Two of these go on every microscope, one each side of the column, so 40,000 a year. Pupils focus with them and may twist with 1 N m. Datum: the column's side face; the shaft's axis is 37 mm above the base.

A brass insert, broached to fit the shaft, is supplied: 8.7 to 17 mm out, knurled at 10.4 mm diameter, with a groove and a 12 mm flange at its outer end. An M6 nut, 10 mm across flats and 3 mm thick, tightens on that flange and must take a socket spanner. On one side a fixed round housing, 30 mm across, stands out 14.5 mm from the column; its end has a 17 mm hole round the shaft. The knob should hide it. On the other side a 16 mm spring washer presses with 29 N, 8.7 mm out, on the insert's inner end and the plastic round it; there the nut is only turned far enough to set the drag. The fine knob, 30.4 mm across, turns independently from 23 mm outwards. Both must be easy to grip.

At 48 mm across, 1 N m is 42 N at the rim, and 13 mm stays free above the base for fingers. I mould it in black ABS round the insert, whose knurl takes the torque and whose groove keeps it from pulling out.

A solid knob would sink and wouldn't clear the housing, so it is a cup with walls of about 2 mm. The skirt starts 1 mm from the column and covers the 30 mm housing. In the middle a hub of 15.6 to 16 mm reaches through the housing's 17 mm hole to carry the insert over its full length. The web beside it passes 0.5 mm above the housing's end.

From outside, a well about 19 mm wide leads down to the insert's flange, with room for a 10 mm socket. The face ends 22.5 mm out, 0.5 mm short of the fine knob. The rim tapers from 48 to 43.5 mm, which releases it from the mould, and ten shallow flutes give grip.

The part in CadQuery (millimetres):

```python
"""Coarse knob. z points away from the column and starts at the skirt's edge, 1 mm from the column's side face.

SLEEVE_END, HUB_Y, NUT_Y and KNOB_Y count from the column's middle, 22 mm inside that face.
"""

import cadquery as cq

WAVE_GAP = 0.6
SLEEVE_END = 28.5
DRAG_T = 1.6
HUB_Y = SLEEVE_END + DRAG_T + WAVE_GAP
HUB_L = 8.3
KNOB_Y = 23
FAR = (0, 1, 0)


def turned(*profile):
    """Revolves (diameter, z) corners about the z axis."""
    return cq.Workplane("XZ").polyline([(d / 2, z) for d, z in profile]).close().revolve(360, (0, 0), (0, 1))


def flutes(body, count, d0, z0, d1, z1, width=2, depth=0.4):
    """Round grooves along a tapered grip."""
    start, end = cq.Vector((d0 + width) / 2 - depth, 0, z0), cq.Vector((d1 + width) / 2 - depth, 0, z1)
    axis = end - start
    groove = cq.Workplane(cq.Plane(start, FAR, axis)).workplane(offset=-1).circle(width / 2).extrude(axis.Length + 4)
    for k in range(count):
        body = body.cut(groove.rotate((0, 0, 0), (0, 0, 1), 360 * (k + 0.5) / count))
    return body


NUT_Y = HUB_Y + HUB_L


def insert_blank(bore=0):
    """Knurled below its groove; origin as the coarse knob's."""
    low, high = HUB_Y - KNOB_Y, NUT_Y - KNOB_Y
    return turned((bore, low), (10.4, low), (10.4, high - 3), (9.6, high - 3), (9.6, high - 1.5), (12, high - 1.5), (12, high), (bore, high))


hub, seat = HUB_Y - KNOB_Y, NUT_Y - KNOB_Y
knob = turned((44, 0), (48, 0), (43.5, 17.5), (41.5, 19), (35, 21.5), (19, 21.5), (18.5, seat), (0, seat), (0, hub), (15.6, hub), (16, seat - 2),
              (22.4, seat - 2), (23, 19.5), (34, 19.5), (39.6, 17))
knob = knob.cut(insert_blank())

result = flutes(knob, 10, 47.2, 3, 43.5, 17.5)
```
